At the top of a robot's upper arm, this part carries the elbow joint. A tube ends 30.5 mm below the elbow's axis and is held by four 2.2 mm screws at 45° on a 14 mm circle, whose heads are 1.8 mm high; leads with 7.9 x 4.5 mm plugs come up through its middle. The forearm's servo sits between two 20 mm horns whose outer faces are 37.3 mm apart (the idle one can slide in by 0.5 mm), each with four screw holes of about 2 mm on a 14 mm circle, in line with and square to the arm, and a centre screw with a head up to 6.4 mm wide that must stay within reach. The servo's nose sweeps a radius of 15.1 mm, swings 120° each way and stalls at 1.7 N m, while the leads bow round it; a 3 mm camera lead is tied to one side, 23.5 mm below the axis, and two push rivets for 3 mm holes sit on that side, 15 mm below the axis and 14.4 mm apart. The yearly need is 2,000.

Two horns to hold and one tube to stand on make a U: two cheeks and a web, folded from one laser-cut 1.52 mm 5052 blank and anodised blue. The cheeks are 47.5 mm deep, so the brake needs a gooseneck punch. Inside they stand 37.3 mm apart, and pass over the horns because the idle one slides in.

The web lies flat on the tube's end. Between its screw heads and the sweep of the servo's nose, 12 mm remain for the leads to bow. Its 9.2 mm hole passes a plug.

Each cheek is 25 mm wide, 2.5 mm more than the horn on each side, with a round end. At stall the drive horn's four screws carry 1.7 / (4 x 0.007) = 61 N each. The 8 mm eye lets a driver reach the centre screw.

A 2.4 mm hole near the cheek's edge takes the camera lead's tie, and two 3 mm holes take the push rivets. Both cheeks have the same holes, and those left over are spare.

The part in CadQuery (millimetres):

```python
"""Elbow bracket."""

import cadquery as cq

SHEET, BEND_R = 1.52, 1.6  # thickness, and radius inside the bends
BEND_OUT = SHEET + BEND_R
CLEAR_M2 = 2.4
SPARE_HOLE = 3
HORN_CIRCLE = 14
HORN_EYE = 8
HORN_RISE = 5.3  # its face above the servo
SERVO_H = 26.7
PLUG_WAY = 9.2  # a hole that the plug passes
FORK = SERVO_H / 2 + HORN_RISE  # half the width over the horns
ELBOW_W, ELBOW_WEB, ELBOW_END = 25, 30.5, 17
ELBOW_RIVETS = [(-7.2, -15), (7.2, -15)]
ELBOW_TIE_Z = -23.5
ELBOW_SPARES, ELBOW_SPARE_D = [(s * y, z) for y, z in ((9.2, 9), (9.5, ELBOW_TIE_Z)) for s in (1, -1)], 2.4


def horn_pattern(sketch, square_d=CLEAR_M2, diagonal_d=CLEAR_M2):
    """The eye and eight holes that face a horn."""
    return (
        sketch.circle(HORN_EYE / 2)
        .polarArray(HORN_CIRCLE / 2, 0, 360, 4)
        .circle(square_d / 2)
        .polarArray(HORN_CIRCLE / 2, 45, 360, 4)
        .circle(diagonal_d / 2)
    )


def spacer_pattern(sketch):
    """The leads' hole and four screw holes that face the tube."""
    return sketch.circle(PLUG_WAY / 2).polarArray(HORN_CIRCLE / 2, 45, 360, 4).circle(CLEAR_M2 / 2)


outside = FORK + SHEET
body = (
    cq.Workplane("YZ")
    .moveTo(-ELBOW_W / 2, -ELBOW_WEB)
    .lineTo(ELBOW_W / 2, -ELBOW_WEB)
    .lineTo(ELBOW_W / 2, ELBOW_END - ELBOW_W / 2)
    .threePointArc((0, ELBOW_END), (-ELBOW_W / 2, ELBOW_END - ELBOW_W / 2))
    .close()
    .extrude(outside, both=True)
    .edges("|Y and <Z")
    .fillet(BEND_OUT)
)
inside = (
    cq.Workplane("XY", origin=(0, 0, SHEET - ELBOW_WEB))
    .box(2 * FORK, ELBOW_W, ELBOW_WEB + ELBOW_END, centered=(True, True, False))
    .edges("|Y and <Z")
    .fillet(BEND_R)
)
side_holes = (
    horn_pattern(cq.Workplane("YZ"), diagonal_d=SPARE_HOLE)
    .pushPoints(ELBOW_RIVETS)
    .circle(SPARE_HOLE / 2)
    .pushPoints(ELBOW_SPARES)
    .circle(ELBOW_SPARE_D / 2)
    .extrude(outside, both=True)
)
web_holes = spacer_pattern(cq.Workplane("XY", origin=(0, 0, -ELBOW_WEB))).extrude(SHEET)

result = body.cut(inside).cut(side_holes).cut(web_holes)
```
